The pin wanted here carries 99 A RMS out of a sealed thyristor case, from a flexible copper strap to the outer terminal.

Heights count from the strap's upper face, all on one axis. The strap is 1.2 mm thick with a 1.8 mm hole, and the pin is brazed to it. From 1.3 to 6.4 mm the pin passes through a metal tube of 3.4 mm bore, set in glass; it must not press on this tube. Above that comes the terminal's blind bore, 3.5 mm wide. The cap, with tube and terminal already in place, is lowered over the pin unseen. Jaws then crimp the terminal from 7.7 to 12.5 mm, which closes its bore to 2.9 mm. The bore's straight part ends at 12.8 mm after crimping.

50,000 a year are needed.

The tube's bore sets the diameter: a 3.2 mm pin clears it by 0.1 mm all round and gives 8.0 mm² of copper, or 12 A/mm². OFHC copper is soft enough to flow in the crimp, which takes the pin down to 2.9 mm.

A 1.7 mm spigot, as long as the strap is thick, centres the pin in its hole. Above it a collar of 4.8 x 0.7 mm sits on the strap. It keeps the pin upright and gives the braze a ring of 16 mm², twice the pin's own section. The collar ends 0.6 mm below the tube, so it can't touch it.

The tip has a 0.4 mm chamfer to find the tube and the bore when the cap comes down. After crimping it ends at 12.5 mm, short of the bore's end. Extruding, heading and pointing wire gives all of this without cutting.

The part in CadQuery (millimetres):

```python
"""Cathode lead. A pointed pin, as the crimp leaves it. Its origin lies on its axis, 14.6 mm below the strap's upper face."""

import cadquery as cq

WELL_Z = 5.2
BARREL_TOP_Z = 21.6
STEM_Z = 22.3
RAMP_Z = 27.1
GRIP_D = 2.9  # the lead as crimped
ANODE_PLATE_T = 0.8
CHIP_T = 0.4
CATHODE_PLATE_T = 0.6
STRAP_T = 1.2
STRAP_R = 1
LEAD_D, LEAD_POINT, LEAD_COLLAR, SPIGOT_D = 3.2, 0.4, (4.8, 0.7), 1.7
CHIP_Z = WELL_Z + ANODE_PLATE_T
CHIP_TOP_Z = CHIP_Z + CHIP_T
STRAP_Z = CHIP_TOP_Z + CATHODE_PLATE_T
STRAP_RISE = STRAP_T + 2 * STRAP_R
LEAD_Z = STRAP_Z + 2 * STRAP_RISE + STRAP_T


def turned(outline):
    """A solid of revolution from its half section, given as (radius, level)."""
    return cq.Workplane("XZ").polyline(outline).close().revolve(360, (0, 0), (0, 1))


def lead_foot():
    """Half section of the cathode lead's spigot and collar."""
    spigot, collar, collar_z = SPIGOT_D / 2, LEAD_COLLAR[0] / 2, LEAD_Z + LEAD_COLLAR[1]
    return [(0, LEAD_Z - STRAP_T), (spigot, LEAD_Z - STRAP_T), (spigot, LEAD_Z), (collar, LEAD_Z),
            (collar, collar_z), (LEAD_D / 2, collar_z)]


grip = GRIP_D / 2

result = turned([*lead_foot(), (LEAD_D / 2, BARREL_TOP_Z), (grip, STEM_Z), (grip, RAMP_Z - LEAD_POINT),
                 (grip - LEAD_POINT, RAMP_Z), (0, RAMP_Z)])
```
